This gear takes a motor's torque to the input shaft of a robot's elbow reducer; 300 are needed a year. It sits on a 25 mm shaft against a 31 mm shoulder, which is the datum. A key 8 mm wide stands 3 mm proud of the shaft from 3 to 24 mm, and the inner ring of a 25 × 47 ball bearing starts at 32 mm. The driving pinion has 30 teeth of module 2.5, lies 105 mm away and covers 0 to 29 mm. The shaft turns at up to 2,500 rpm with 31 N m, and 74 N m at peak, in grease. The housing leaves a bore of 148 mm round the gear.

A centre distance of 105 mm at module 2.5 asks for 84 teeth in all, so this gear has 54. Its tips are 140 mm across, which leaves 4 mm to the housing.

At 74 N m the teeth carry 74/0.0675 = 1.1 kN, which is light for a 25 mm face. At 2,500 rpm wear matters more, so I use 16MnCr5, turned from bar, hobbed and case-hardened.

A 37 mm hub carries on from the teeth to 32 mm. There it meets the bearing's inner ring, so shoulder, gear and ring locate each other without a spacer. The hub stays clear of the bearing's outer ring.

The keyway is broached right through, with 0.3 mm of room over the key. At peak the key's side bears 5.9 kN on 21 × 3 mm, or 94 MPa. The bore is ground last, since hardening moves it.

The part in CadQuery (millimetres):

```python
"""Axis 3 gear."""

import math
import cadquery as cq

KEY = (8, 3)  # DIN 6885: width, height over the shaft
KEY_ROOM = 0.3  # over a key, in the hub
LEAD_IN = 0.5

LID_3_Y = 85
WHEEL_3_Y = 53
BEARING_3 = (25, 47, 12)

module = 2.5
teeth = 54
width = 25
backlash = 0.12  # off each tooth
tip = module * (teeth + 2)
root = tip / 2 - 2.25 * module

hub_d = 37
bore = BEARING_3[0]
length = LID_3_Y - WHEEL_3_Y


def polar(r, angle):
    return r * math.cos(math.radians(angle)), r * math.sin(math.radians(angle))


def half_tooth(r):
    """Half the angle that a 20 degree involute tooth takes at radius r."""
    pressure = math.radians(20)
    here = math.acos(min(1, module * teeth / 2 * math.cos(pressure) / r))
    return (math.pi / 2 - backlash / module) / teeth + math.tan(pressure) - pressure - math.tan(here) + here


# Blank
blank = (
    cq.Workplane("XY")
    .circle(tip / 2)
    .extrude(width)
    .edges("%CIRCLE")
    .chamfer(LEAD_IN)
    .faces(">Z")
    .workplane()
    .circle(hub_d / 2)
    .extrude(length - width)
    .faces(">Z")
    .edges()
    .chamfer(LEAD_IN)
    .faces(">Z")
    .workplane()
    .hole(bore)
    .edges("%CIRCLE")
    .edges(cq.selectors.RadiusNthSelector(0))
    .chamfer(LEAD_IN)
)

# Gaps of the spur gear; a tooth stands on +x
radii = [root + (tip / 2 + 0.2 - root) * (k / 4) ** 1.5 for k in range(5)]
flank = [polar(r, 180 / teeth - math.degrees(half_tooth(r))) for r in radii]
other_flank = [(x, -y) for x, y in reversed(flank)]
gap = (
    cq.Workplane("XY")
    .spline(flank)
    .lineTo(*other_flank[0])
    .spline(other_flank[1:], includeCurrent=True)
    .close()
    .extrude(width)
    .val()
)
gaps = (
    cq.Workplane("XY")
    .polarArray(0, 180 / teeth, 360, teeth)
    .eachpoint(lambda loc: gap.moved(loc))
)

# Keyway on +x
wide, high = KEY
keyway = cq.Workplane("XY").box(
    bore / 2 + high + KEY_ROOM, wide, length, centered=(False, True, False)
)

result = blank.cut(gaps).cut(keyway)
```
